At the back of a battery-powered ball launcher, the player plugs in the battery and switches the machine on. One part carries the four electrical fittings there.

Datum: the centre of an opening in the frame, 74 wide x 56 high.

- The frame has four M4 threads round the opening, 90 apart across and 70 apart in height.
- Fittings: a rocker switch with a 19.2 x 12.9 cut-out, which clips into sheet of 1 to 2 mm; a lamp with M8 thread; a fuse holder with M12 thread; a 20 mm round battery socket.
- Behind the part their nuts measure 13, 18 and 24 across flats. All must pass through the opening.
- The handle's legs leave 110 mm of width. A bracket lies 48.5 mm above the centre.
- Outdoor use, in damp and dust.
- 4,000 a year, wired on the bench before fitting.

All sizes are in mm.

A flat plate can be wired on the bench and then closed over the opening as one unit. I use 1.5 mm DC01, the middle of the range the switch clips into, laser cut and powder coated against damp.

The plate is 104 x 84 mm. That leaves 3 mm to each leg and 6.5 mm to the bracket above, and puts 7 mm from each fixing hole's centre to the edge. The four fixing holes are 4.5 mm.

The fittings stand two by two, so that their nuts clear each other and the frame. The switch is above the fuse holder on one side, the lamp above the socket on the other. The socket has the largest nut. Its centre is 18 mm to the side and 12 mm below the middle, so the nut's corners stay inside the opening. The round holes are cut 0.2 mm over size, which leaves room for the powder: 8.2, 12.2 and 20.2 mm.

The part in build123d (millimetres):

```python
"""Power panel."""

from build123d import *

THIN_T = 1.5
PANEL_SIZE = (104, 84)
PANEL_SCREWS = (90, 70)
SWITCH_AT, LAMP_AT, FUSE_AT, SOCKET_AT = (19, 14), (-18, 15), (19, -12), (-18, -12)
SOCKET_D = 20


def corners(size):
    return [Pos(x * size[0] / 2, y * size[1] / 2) for x in (-1, 1) for y in (-1, 1)]


with BuildPart() as panel:
    with BuildSketch():
        RectangleRounded(*PANEL_SIZE, 5)
        with Locations(*corners(PANEL_SCREWS)):
            Circle(2.25, mode=Mode.SUBTRACT)
        with Locations(SWITCH_AT):  # panel cut-out of a KCD1 rocker switch
            Rectangle(19.2, 12.9, mode=Mode.SUBTRACT)
        for at, diameter in ((LAMP_AT, 8.2), (FUSE_AT, 12.2), (SOCKET_AT, SOCKET_D + 0.2)):  # M8, M12 and GX20 panel holes
            with Locations(at):
                Circle(diameter / 2, mode=Mode.SUBTRACT)
    extrude(amount=THIN_T)

result = panel.part
```
